A breaker's pull-out rail is a 4 mm steel plate on edge, running between an upper and a lower row of rollers on the cradle's wall. This is the roller, the same for both rows; 48,000 a year.

- Axle: 9.9 mm in diameter and 9.2 mm long, from the wall to a 14 mm head.
- The rail's edges run 8 mm from the lower axles' centres and 8.2 mm from the upper ones'. Its faces are 3 and 7 mm from the wall.
- The rollers alone guide the rail sideways, with 0.5 mm of play each way.
- Other parts pass 11 mm from the axle's centre.
- Load: up to 1.2 kN on one roller when the breaker is fully out.
- Motion: 210 mm of rail travel, by hand, at about 0.3 m/s.
- Indoors, greased once for life.

The rail needs both a track and side guidance, so the roller is a grooved wheel. Its tread is 16 mm in diameter and 5 mm wide, which gives the 4 mm rail 0.5 mm of play to each flange.

The flanges are 21 mm across. They overlap the rail's edges by at least 2.3 mm and still clear the parts that pass 11 mm from the centre by 0.5 mm. The flange next to the wall is 2.5 mm thick and the other 1.5 mm, which puts the groove in line with the rail.

At 9 mm wide, the roller has 0.2 mm of end play on its axle.

1.2 kN on a 4 mm edge is 300 N per millimetre, which would wear a track into soft steel. The roller is therefore turned from 16MnCr5 and case hardened. The 10 mm bore is ground afterwards and runs straight on the axle: 1,200 N / (9.9 x 9 mm) is only 13 MPa, at hand speed, so no bush is needed.

The part in CadQuery (millimetres):

```python
"""Rail roller."""

import cadquery as cq

EDGE = 0.3  # chamfer on the ends of turned pieces
WALL_X = 141.5
RAIL_T, RAIL_PLAY = 4, 0.5  # to each flange of a roller
OUTER_X = 134.5
TREAD_D, TREAD_FLANGE, TREAD_START = 16, 21, WALL_X - OUTER_X - RAIL_T - RAIL_PLAY
TREAD_END = TREAD_START + RAIL_T + 2 * RAIL_PLAY
RAIL_ROLLER_W, STUD_D = TREAD_END + 1.5, 10


def make_rail_roller():
    return (
        cq.Workplane("XY")
        .circle(TREAD_FLANGE / 2)
        .extrude(TREAD_START)
        .faces(">Z")
        .workplane()
        .circle(TREAD_D / 2)
        .extrude(TREAD_END - TREAD_START)
        .faces(">Z")
        .workplane()
        .circle(TREAD_FLANGE / 2)
        .extrude(RAIL_ROLLER_W - TREAD_END)
        .faces("<Z or >Z")
        .edges()
        .chamfer(EDGE)
        .faces(">Z")
        .workplane()
        .hole(STUD_D)
    )


result = make_rail_roller()
```
